This internal gear stands still in a steering reducer and takes its reaction torque, up to 30 N m either way. 300 are needed a year. Heights start at the housing's shoulder.

- Housing: bore 79 mm above the shoulder, 66 mm below it. Two 3 mm dowels stand 8 mm out of the shoulder on a 71 mm circle, at 0 and 135°.
- Motor mount: comes down to 4 mm and clamps the gear. It has a recess 60.6 mm wide up to 7.3 mm, with a 0.5 mm chamfer at its mouth.
- Eight M3 tie screws pass through on the same circle, at 22.5° and every 45°.
- Teeth: 102, module 0.5, 20°.
- Three planets of 30 teeth, shift +0.2, run at 18.6 mm from the axis and end at 6.8 mm.
- A turning gear ends 0.5 mm below the shoulder.

Clamping leaves only 4 mm between shoulder and mount, while the planets offer 6.8 mm of tooth length. So the gear is stepped: a flange 78.8 mm across and 4 mm thick is clamped, and a 60 mm collar carries the teeth 3 mm further into the mount's recess. The planets then mesh over nearly all of their 6.8 mm.

The flange has 0.1 mm of air in the housing's bore, because the two dowels locate it. They stand 135° apart. The tie screws pass through 3.4 mm holes and hold the torque by friction: 30 / 0.0355 = 845 N, shared by eight.

Plain teeth of these numbers would mesh at 18.0 mm, so the profile is shifted outward to reach 18.6 mm. Blank and teeth are cut in tempered 42CrMo4 tube, which is not quenched afterwards and so does not warp. The broach runs right through.

The part in CadQuery (millimetres):

```python
"""Fixed ring gear. Levels count from the ground that the vehicle drives on; the housing's shoulder lies at 196.5, which is z = 0 of the finished solid."""

from math import acos, atan2, cos, degrees, hypot, pi, radians, sin, sqrt, tan
import cadquery as cq

CLEAR = {3: 3.4, 4: 4.5, 5: 5.5}  # ISO 273 medium clearance holes
DOWEL_SLIP = 0.02
EDGE, LEAD_IN = 0.3, 0.5  # chamfers: EDGE on the collar's top edges, LEAD_IN on the flange's rim and at the collar's foot


class Gear:
    """Spur teeth, 20 degrees. A ring gear is described by the teeth of its hollow."""

    def __init__(self, module, teeth, shift, outer, inner, backlash):
        self.module = module
        self.teeth = teeth
        self.shift = shift
        self.outer = outer  # radius
        self.inner = inner
        self.backlash = backlash  # off the tooth's thickness; negative widens a ring's gaps


def polar(r, angle):
    return r * cos(radians(angle)), r * sin(radians(angle))


def circle_of(pcd, angles):
    return [polar(pcd / 2, a) for a in angles]


def evenly(count, start=0):
    return [start + 360 * k / count for k in range(count)]


def involute(angle):
    return tan(angle) - angle


PRESSURE = radians(20)


def wheel_teeth(module, teeth, shift, backlash):
    return Gear(module, teeth, shift, module * (teeth / 2 + 1 + shift), module * (teeth / 2 - 1.25 + shift), backlash)


def ring_teeth(planet, teeth, orbit):
    """A ring gear, shifted so that it meshes with this planet at this centre distance."""
    m, more = planet.module, teeth - planet.teeth
    working = acos(m * more / 2 / orbit * cos(PRESSURE))
    shift = planet.shift + more * (involute(working) - involute(PRESSURE)) / (2 * tan(PRESSURE))
    return Gear(m, teeth, shift, orbit + planet.outer + m / 4, orbit + planet.inner + 0.4 * m, -planet.backlash)


INNER_D = 79
FIXED_RING_Z, MOUNT_Z, FIXED_RING_TOP, FIXED_HUB_D = 196.5, 200.5, 203.5, 60
TIE_PCD = 71
TIE_AT = circle_of(TIE_PCD, evenly(8, 22.5))
RING_DOWEL_AT = circle_of(TIE_PCD, (0, 135))
STEER_PLANET = wheel_teeth(0.5, 30, 0.2, 0.015)
STEER_ORBIT = 18.6
FIXED_TEETH = ring_teeth(STEER_PLANET, 102, STEER_ORBIT)
FIXED_RING_D = INNER_D - 0.2  # two dowels locate it


def flank(gear, count=5):
    """(radius, half angle in degrees) up one involute flank."""
    pitch_r = gear.module * gear.teeth / 2
    base_r = pitch_r * cos(PRESSURE)
    half = (gear.module * (pi / 2 + 2 * gear.shift * tan(PRESSURE)) - gear.backlash) / (2 * pitch_r) + involute(PRESSURE)
    first, last = (sqrt(max((r / base_r) ** 2 - 1, 0)) for r in (gear.inner, gear.outer))
    rolls = [first + (last - first) * k / (count - 1) for k in range(count)]
    return [(base_r * hypot(1, t), degrees(half - t + atan2(t, 1))) for t in rolls]


def teeth(gear, start=0):
    """The outline of a gear with a tooth at angle start."""
    side, step = flank(gear), 360 / gear.teeth
    foot = side[0][1]
    outline = cq.Workplane("XY").moveTo(*polar(gear.inner, start - foot))
    for a in evenly(gear.teeth, start):
        up, down = [polar(r, a - h) for r, h in side], [polar(r, a + h) for r, h in side[::-1]]
        outline = (
            outline.spline(up[1:], includeCurrent=True)
            .threePointArc(polar(gear.outer, a), down[0])
            .spline(down[1:], includeCurrent=True)
            .threePointArc(polar(gear.inner, a + step / 2), polar(gear.inner, a + step - foot))
        )
    return outline.close()


mount, top = MOUNT_Z - FIXED_RING_Z, FIXED_RING_TOP - FIXED_RING_Z
rim_r, hub_r, bore_r = FIXED_RING_D / 2, FIXED_HUB_D / 2, FIXED_TEETH.inner

ring = (
    cq.Workplane("XZ")
    .polyline([
        (bore_r, 0),
        (rim_r - LEAD_IN, 0), (rim_r, LEAD_IN),
        (rim_r, mount - LEAD_IN), (rim_r - LEAD_IN, mount),
        (hub_r + LEAD_IN, mount), (hub_r, mount + LEAD_IN),
        (hub_r, top - EDGE), (hub_r - EDGE, top),
        (bore_r + EDGE, top), (bore_r, top - EDGE),
    ])
    .close()
    .revolve(360, (0, 0, 0), (0, 1, 0))
)

# tie screw holes and dowel holes
flange = cq.Workplane("XY", origin=(0, 0, mount))
ring = ring.copyWorkplane(flange).pushPoints(TIE_AT).hole(CLEAR[3])
ring = ring.copyWorkplane(flange).pushPoints(RING_DOWEL_AT).hole(3 + DOWEL_SLIP)

FIXED_TEETH.inner -= 0.05  # the hollow's roots lie just inside the bore
hollow = teeth(FIXED_TEETH).extrude(top)

result = ring.cut(hollow)
```
